If a fuse door is open, the switch must not go ON. Design the small slide that senses the door and stops the lock bar; 40,000 a year.

Take the tip of the shut door's latch as zero, and heights from the floor of the slide's channel. The tip is 7.7 mm wide and lies at heights 0.9 to 1.4 mm. The bar runs crosswise from 1 to 7 mm in front of zero, with its underside at 1.7. At OFF it offers a notch 9.4 wide with its roof at 3.5. With the door shut the bar must pass freely; with it open, the slide must fill the notch and take about 14 N sideways.

The channel is 3.5 high and at most 10.3 wide, in two moulded shells that can be stepped to form a stop. A 3 mm coil spring, seated 18.2 mm behind zero, pushes forward: 4.4 N at 9 mm long, 0.8 N/mm. It should also help to keep the latch down in its window. V-0 material.

This is a flat slide, 8 mm wide, 3 thick and 9.5 long, moulded in glass-filled V-0 polyamide.

With the door shut, the latch holds its front edge about 0.7 mm short of the bar. With the door open, the spring drives it 4 mm forward, so it stands 3.3 mm deep in the notch and overlaps the bar by at least 1.3 mm in height. Less its rounded corner, the bar's 14 N then press on 3.0 × 1.3 = 3.9 mm², or 3.6 MPa, which is little for this plastic.

The last 2 mm widen to 10 mm. These shoulders meet a step in the channel after 4 mm; without them the spring would go slack after 5.5 mm, and nothing would keep the slide in.

The front face overhangs by 20°. The spring's 4.4 N therefore also press the latch down, with 4.4 × tan 20° = 1.6 N, and keep it in its window.

The model, in CadQuery:

```python
"""Blocker. Springs into the interlock bar's notch unless the latch of a shut cover holds it back.

The origin is the middle of the front edge, at half the thickness; y runs to the back, z up.
With the door shut it lies about 0.3 mm in front of the brief's zero, and 1.75 mm above the channel's floor when the slide is midway up the channel.
"""

from math import radians, tan
import cadquery as cq

LATCH_W = 8
BLOCKER_L = 9.5
BLOCKER_HEAD = 2
BLOCKER_T = 3

blocker = (
    cq.Workplane("XY")
    .box(LATCH_W, BLOCKER_L, BLOCKER_T, centered=(True, False, True))
    .edges("|Z and <Y")
    .fillet(0.3)
)
head = cq.Workplane("XY", origin=(0, BLOCKER_L - BLOCKER_HEAD, 0)).box(
    LATCH_W + 2, BLOCKER_HEAD, BLOCKER_T, centered=(True, False, True)
)
blocker = blocker.union(head)

# the face overhangs by 20 degrees, and so presses the latch into its window
overhang = (
    cq.Workplane("YZ")
    .polyline([(0, 0.5), (0, -BLOCKER_T / 2), (2 * tan(radians(20)), -BLOCKER_T / 2)])
    .close()
    .extrude(LATCH_W / 2, both=True)
)
blocker = blocker.cut(overhang)

result = blocker
```
